- Holds a bought rubber buffer that stops a cart's swinging steering arm at the end of its travel.
- Buffer: 50 mm across, 35 mm long, with an M10 stud 10 mm long. Its axis is level and lies 38 mm below the underside of a 20 mm steel deck.
- The arm, a 38 mm tube, meets the buffer squarely on that axis.
- Load: a spring throws the arm over with up to 23 J left after friction at the tyres, and the buffer passes on 3.5 kN at most.
- Behind the buffer's mounting face, a fixed steel rib begins after 10.7 mm.
- Open to floor dust and splashes under the cart; 500 a year.

The buffer's force acts 38 mm below the deck, so this is a short cantilever: 3,500 N × 38 mm = 133 Nm. A plate 50 mm wide and 10 mm thick has a section modulus of 833 mm³, which gives 160 MPa at the deck. S235 carries that, and a thinner plate would soon reach yield: 8 mm gives 250 MPa.

The rib behind allows no more than 10.7 mm, so the plate can't be thicker and nothing may stick out at the back. The buffer's stud is 10 mm long and ends flush in a tapped M10 hole, with no nut.

The plate is laser-cut, tapped in a jig, welded under the deck by its straight top edge and powder-coated with the thread masked. Its lower end is a half circle of 25 mm radius round the hole, which backs the buffer's whole face and nothing more.

CAD program (FreeCAD, mm):

```python
"""Steering lug. Hangs under the front deck, ahead of the steel rib.

Drawn with y up and z toward the arm; the origin is where the buffer's axis meets the mounting face, 38 below the deck.
"""

import FreeCAD as App
import Part
from FreeCAD import Vector

DECK_Z = 216
HEAD_PLATE_Z = 203
BUFFER_LUG_T = 10
ARM_D = 38
ARM_FLANGE_T = 6
ARM_Z = HEAD_PLATE_Z - ARM_FLANGE_T - ARM_D / 2
STEERING_BUFFER = (50, 35)

half, top = STEERING_BUFFER[0] / 2, DECK_Z - ARM_Z
z = -BUFFER_LUG_T

outline = Part.Wire([
    Part.Arc(Vector(-half, 0, z), Vector(0, -half, z), Vector(half, 0, z)).toShape(),
    Part.LineSegment(Vector(half, 0, z), Vector(half, top, z)).toShape(),
    Part.LineSegment(Vector(half, top, z), Vector(-half, top, z)).toShape(),
    Part.LineSegment(Vector(-half, top, z), Vector(-half, 0, z)).toShape(),
])
lug = Part.Face(outline).extrude(Vector(0, 0, BUFFER_LUG_T))
hole = Part.makeCylinder(10 / 2, BUFFER_LUG_T + 2, Vector(0, 0, z - 1))

result = lug.cut(hole)
Part.show(result)
```
